This is the foot of a robot arm; the first joint turns on top of it. Datum: the joint's axis, with the mounting face at z = 0.

- Joint, seated at z = 78: 116 mm across, with an 82 mm locating boss 3 mm high. Eight M5 at radius 48.5, at −7° and 31° and every 90° on, entering 8.2 mm; a 5 mm pin at 57°. Its zero mark stands at 270° at mid-travel.
- Mounting: four M8 at radius 66, at 0°, 90°, 180° and 270°, heads 13 mm across on 15 mm washers, tightened from above with the joint on. Two 8 mm pins at radius 66; the foot must fit one way only.
- Keep within radius 79, where other screw heads begin.
- A 10.5 mm cable leaves at 225°, 8 mm up, with an M4 earth screw at 247°. Its clamp and plugs lie inside, on a removable 2 mm floor.
- From the plugs, the wires of the arm's bus rise into the joint's hollow shaft. They are tied to a bracket under the deck, centred at radius 44 and 318°, on two M2.5 set 14 mm apart across the radius. A second M4 earth screw enters the deck from below at x = 32.5, y = 32.5.
- Load from the joint: 204 Nm tipping and 204 Nm twisting.
- Splash-proof; 3,000 a year.

A hollow flared foot with a thick deck suits a casting, and 3,000 a year carries a die. A356 is poured foot upward. The room is roughly square, about 100 mm wide, and drafted 2° toward the foot, so it needs no sand core.

The deck is 9 mm thick because the joint's M5 enter 8.2 mm. The foot is 149 mm across, which leaves about 4 mm of metal outside the 9 mm bolt holes.

Four V-shaped pockets open upward and outward over the bolts. A head at radius 66 clears the joint's 58 mm radius by 66 − 6.5 − 58 = 1.5 mm, so a straight key reaches it. Each pocket has a 16 mm spot face under the 15 mm washer, because an as-cast floor gives no true seat.

The pins stand at 15° and 165°. No quarter turn brings that pair onto itself, so the foot fits one way. A notch in the rim takes the cable, and a 2 mm recess takes the floor.

The model, in CadQuery:

```python
"""Base."""

import cadquery as cq
from math import cos, radians, sin, tan

SHOULDER_HEIGHT = 152
PITCH = {2.5: 0.45, 3: 0.5, 4: 0.7, 5: 0.8}
CLEAR = {8: 9}
LARGE_R, LINK_Z = 58, -74
PILOT_R, PILOT = 41, 3  # link face
LINK_SCREW, LINK_SCREW_R, LINK_TURN = 5, 48.5, 32
DOWEL, DOWEL_LONG = 5, 10
EDGE = 0.4
BRANCH_STEP = 0.4
DOWEL_FIT = 0.02
CAST_STOCK = 1.5
MARK_D, MARK_LONG, MARK_DEEP = 1.5, 3, 0.4  # zero marks at the seams; each pair meets at mid-travel
BRACKET_SCREWS = [(0, -7), (0, 7)]
CORNERS = [45 + 90 * k for k in range(4)]
WINDOW_ANGLES = [a + side for a in CORNERS for side in (-19, 19)]
NECK_R = LARGE_R - BRANCH_STEP
LINK_ANGLES, DOWEL_ANGLE = [a - LINK_TURN for a in WINDOW_ANGLES], 90 - LINK_TURN
BASE_R, BASE_RIM, BASE_HIGH, BASE_WAIST = 74.5, 17, SHOULDER_HEIGHT + LINK_Z, 64
BOLT_R, POCKET_Z, POCKET_APEX, POCKET_ROOT, POCKET_ANGLE = 66, 21, 57, 8, 55  # four M8 on a 132 circle
BOLT_ANGLES, BASE_DOWEL_ANGLES, BASE_DOWEL = [0, 90, 180, 270], [15, 165], 8  # the dowels fit one way only
BOLT_SEAT = (16, 0.8)
CABLE_ANGLE = 225
CABLE_Z = 8
NOTCH = 12
EARTH_ANGLE = 247
EARTH_Z = 10
BASE_WALL, BASE_ROOM_HALF, BASE_DECK = 6, 50, 9
FLOOR = 2
FLOOR_HALF = 57.5
FLOOR_R = 71
BASE_TURN, TIE_ANGLE, TIE_R = -1, 318, 44  # of the screw circle, and the bracket under the deck that the bus is tied to
EARTH_SPOT = (32.5, 32.5)  # under the base's deck
FLOOR_SCREWS = [(54, -25), (25, 54), (-54, 25), (-25, -54)]


def around(r, angles):
    return [(r * cos(radians(a)), r * sin(radians(a))) for a in angles]


def top(z):
    return cq.Plane((0, 0, z), (1, 0, 0), (0, 0, 1))


def under(z):
    return cq.Plane((0, 0, z), (1, 0, 0), (0, 0, -1))


def radial(r, angle, z):
    (x, y), = around(1, [angle])
    return cq.Plane((r * x, r * y, z), (0, 0, 1), (x, y, 0))


def flipped(spots):
    return [(x, -y) for x, y in spots]


def pilot_drill(d, depth, kind):
    """Diameter and depth of the drill that goes before a tap or a reamer."""
    if kind == "tap":
        return d - PITCH[d], depth + 2 * PITCH[d]
    return (round(d, 1) - 0.2, depth + 0.6) if kind == "ream" else (d, depth)


def drill(body, face, spots, d, depth, kind="drill"):
    body = body.cut(cq.Workplane(face).pushPoints(spots).circle(d / 2).extrude(-depth))
    pilot_d, pilot_depth = pilot_drill(d, depth, kind)
    if pilot_depth > depth:
        body = body.cut(cq.Workplane(face).pushPoints(spots).circle(pilot_d / 2).extrude(-pilot_depth))
    return body


def turn(points, z=0):
    return cq.Workplane("XZ", origin=(0, 0, z)).polyline(points).close().revolve(360, (0, 0, 0), (0, 1, 0))


def base_skin():
    """A flared foot with four V-shaped bolt pockets."""
    rim = (BASE_R - BASE_RIM / 30, BASE_RIM)
    waist = (NECK_R + (BASE_HIGH - BASE_WAIST) / 30, BASE_WAIST)
    side = (
        cq.Sketch()
        .polygon([(0, 0), (BASE_R, 0), rim, waist, (NECK_R, BASE_HIGH), (0, BASE_HIGH), (0, 0)])
        .vertices(cq.selectors.NearestToPointSelector((*rim, 0))).fillet(15)
        .reset()
        .vertices(cq.selectors.NearestToPointSelector((*waist, 0))).fillet(50)
        .reset()
    )
    skin = cq.Workplane("XZ").placeSketch(side).revolve(360, (0, 0, 0), (0, 1, 0))

    wide = 30 * tan(radians(POCKET_ANGLE))
    apex = (POCKET_APEX, 0)
    vee = (
        cq.Sketch()
        .polygon([apex, (POCKET_APEX + 30, -wide), (POCKET_APEX + 30, wide), apex])
        .vertices().fillet(POCKET_ROOT)
        .reset()
    )
    pocket = (
        cq.Workplane("XY")
        .placeSketch(
            vee.moved(cq.Location(cq.Vector(0.5, 0, POCKET_Z))),
            vee.moved(cq.Location(cq.Vector(-0.9, 0, BASE_HIGH))),
        )
        .loft()
    )
    for angle in BOLT_ANGLES:
        skin = skin.cut(pocket.rotate((0, 0, 0), (0, 0, 1), angle))
    return skin


def base_room(past=1):
    deck = BASE_HIGH - BASE_DECK
    wide = 2 * (BASE_ROOM_HALF + past * tan(radians(2)))
    mouth = PILOT_R - CAST_STOCK
    return (
        turn([(0, -past), (BASE_R - BASE_WALL + past / 15, -past), (BASE_R - BASE_WALL - 1, 15), (LARGE_R - BASE_WALL, deck), (0, deck)])
        .intersect(cq.Workplane(top(-past)).rect(wide, wide).extrude(BASE_HIGH + past, taper=2))
        .union(turn([(0, deck), (mouth, deck), (mouth - (BASE_DECK + past) / 25, BASE_HIGH + past), (0, BASE_HIGH + past)]))
    )


def floor_recess(play):
    wide = 2 * (FLOOR_HALF + play)
    return (
        cq.Workplane("XY").rect(wide, wide).extrude(FLOOR)
        .intersect(cq.Workplane("XY").circle(FLOOR_R + play).extrude(FLOOR))
        .edges("|Z").fillet(10 + play)
    )


part = base_skin().cut(base_room()).cut(floor_recess(0.3))
part = part.cut(
    cq.Workplane(radial(BASE_R + 1, CABLE_ANGLE, 0))
    .slot2D(2 * CABLE_Z + NOTCH, NOTCH)
    .extrude(-2 * BASE_WALL)
)
deep = PILOT + 1
part = part.cut(turn([(0, 0), (PILOT_R + EDGE, 0), (PILOT_R, -EDGE), (PILOT_R, -deep), (0, -deep)], BASE_HIGH))

# foot
part = drill(part, under(0), around(BOLT_R, BOLT_ANGLES), CLEAR[8], POCKET_Z + 1)
part = drill(part, under(0), flipped(around(BOLT_R, BASE_DOWEL_ANGLES)), BASE_DOWEL + DOWEL_FIT, BASE_DOWEL + 1, "ream")
part = drill(part, under(FLOOR), flipped(FLOOR_SCREWS), 3, 7, "tap")

# deck
face = top(BASE_HIGH)
part = drill(part, face, around(LINK_SCREW_R, [a + BASE_TURN for a in LINK_ANGLES]), LINK_SCREW, BASE_DECK + 2, "tap")
part = drill(part, face, around(LINK_SCREW_R, [DOWEL_ANGLE + BASE_TURN]), DOWEL - DOWEL_FIT, DOWEL_LONG / 2, "ream")
part = drill(part, face, [EARTH_SPOT], 4, BASE_DECK + 2, "tap")
part = drill(part, face, around(NECK_R + MARK_D / 2 - MARK_DEEP, [270]), MARK_D, MARK_LONG)
c, s = cos(radians(TIE_ANGLE)), sin(radians(TIE_ANGLE))
tie_spots = [((TIE_R + x) * c - y * s, (TIE_R + x) * s + y * c) for x, y in BRACKET_SCREWS]
part = drill(part, face, tie_spots, 2.5, BASE_DECK + 1, "tap")
part = drill(part, face, around(BOLT_R, BOLT_ANGLES), BOLT_SEAT[0], BASE_HIGH - POCKET_Z + BOLT_SEAT[1])

# earth
earth = radial(BASE_R, EARTH_ANGLE, EARTH_Z)
part = drill(part, earth, [(0, 0)], 4, 10.5, "tap")
part = drill(part, earth, [(0, 0)], 10, 1)

result = part
```
